A drone's battery, 7 kg and 168 mm wide, with edges rounded to 5 mm, stands in an open-topped bay on a foam pad of 124 x 84 x 4 mm, which is squeezed by 1 mm when the battery is held down, and this part keeps it down in rough flight, when it may pull upward at 3 g, or 206 N. Two M5 studs stand 105 mm to either side of the battery's middle on flat flanges, 42 mm below the battery's top, and take hand-turned nuts with a 10 mm foot; ribs on the battery's top leave a channel 26 mm wide across it. The pack is changed after every flight, often with wet gloves, and 600 are needed a year.

The strap must come off quickly and still hold 206 N, so it is a rigid hoop that lifts off its two studs, with no buckle or webbing to thread. I laser-cut it from 3 mm 5052-H32 sheet, which bends well, and fold it four times, to 3 mm inside.

It is 25 mm wide, so the battery's ribs keep it in place with 0.5 mm on each side. The legs stand 1 mm clear of the battery. The feet reach out to 118 mm and have 6 mm holes at 105 mm, loose enough to drop over M5 studs without aiming.

From the battery's pull alone, each foot carries 103 N, and the leg stands 18.5 mm inside the stud: 103 x 18.5 = 1,906 N·mm. The bending peaks at the stud, where the hole leaves a 19 x 3 mm section: 1,906 / 28.5 = 67 MPa, under the roughly 190 MPa at which this sheet yields. The foam under the battery gives a little, so tightening the nuts also takes up small differences in pack height.

The squeezed foam also pushes the battery up against the strap, and 2 mm sheet would be too thin for both loads. A soft closed-cell pad squeezed by a quarter gives about 20 kPa, or 208 N over its 124 x 84 mm. If all of that stays on, the strap holds 414 N, or 207 N a foot, and the same sum gives 207 x 18.5 / 28.5 = 134 MPa, still under 190. In 2 mm sheet, the lever would be 19 mm and the section at the hole 19 x 2 mm: 207 x 19 / 12.7 = 310 MPa, well over 190.

The model, in build123d:

```python
"""Battery strap. The origin lies in the battery's middle, level with the underside of the 2 mm flanges: the feet stand at z = 2, and the battery's top is at z = 44."""

from collections import namedtuple
from build123d import *

BATTERY = (168, 93, 278)
BATTERY_Z = -234
FLANGE_T = 2  # the bay's flanges, on which the feet stand
SHEET_T = 3  # 2 mm would yield under the battery's pull and the foam's push together
BEND_R = 3
STRAP_W, STRAP_STUD_X, STRAP_END = 25, 105, 118
UP = (0, 0, 1)
LOW = (Align.CENTER, Align.CENTER, Align.MIN)
Bore = namedtuple("Bore", "at along d depth thread pitch", defaults=(0, 0))  # thread: how deep it is tapped
COARSE = {3: 0.5, 4: 0.7, 5: 0.8, 6: 1, 8: 1.25}


def facing(at, way):
    return Location(Plane(origin=at, z_dir=way))


def rod(at, along, d, length, mode=Mode.ADD):
    with Locations(facing(at, along)):
        Cylinder(d / 2, length, align=LOW, mode=mode)


def core_size(hole):
    return round((hole.d - (hole.pitch or COARSE[hole.d])) * 20) / 20 if hole.thread else hole.d


def drill(holes):
    for hole in holes:
        if hole.thread < hole.depth:
            rod(hole.at, hole.along, core_size(hole), hole.depth, Mode.SUBTRACT)
        if hole.thread:
            rod(hole.at, hole.along, hole.d, hole.thread, Mode.SUBTRACT)


def both_sides(points):
    return [*points, *[(-x, y) for x, y in points[::-1] if x]]


def folded_strip(points, plane):
    """The section of a bent sheet along its middle line."""
    with BuildSketch(plane) as sketch:
        with BuildLine():
            FilletPolyline(*points, radius=BEND_R + SHEET_T / 2)
        trace(line_width=SHEET_T)
    return sketch.sketch


STRAP_TOP, STRAP_LEG = BATTERY_Z + BATTERY[2] + SHEET_T / 2, BATTERY[0] / 2 + 1 + SHEET_T / 2
STRAP_HALF = [(STRAP_END, FLANGE_T + SHEET_T / 2), (STRAP_LEG, FLANGE_T + SHEET_T / 2), (STRAP_LEG, STRAP_TOP)]
STRAP_HOLES = [Bore((side * STRAP_STUD_X, 0, FLANGE_T), UP, 6, SHEET_T) for side in (1, -1)]

with BuildPart() as strap:
    extrude(folded_strip(both_sides(STRAP_HALF), Plane.XZ), STRAP_W / 2, both=True)
    drill(STRAP_HOLES)

result = strap.part
```
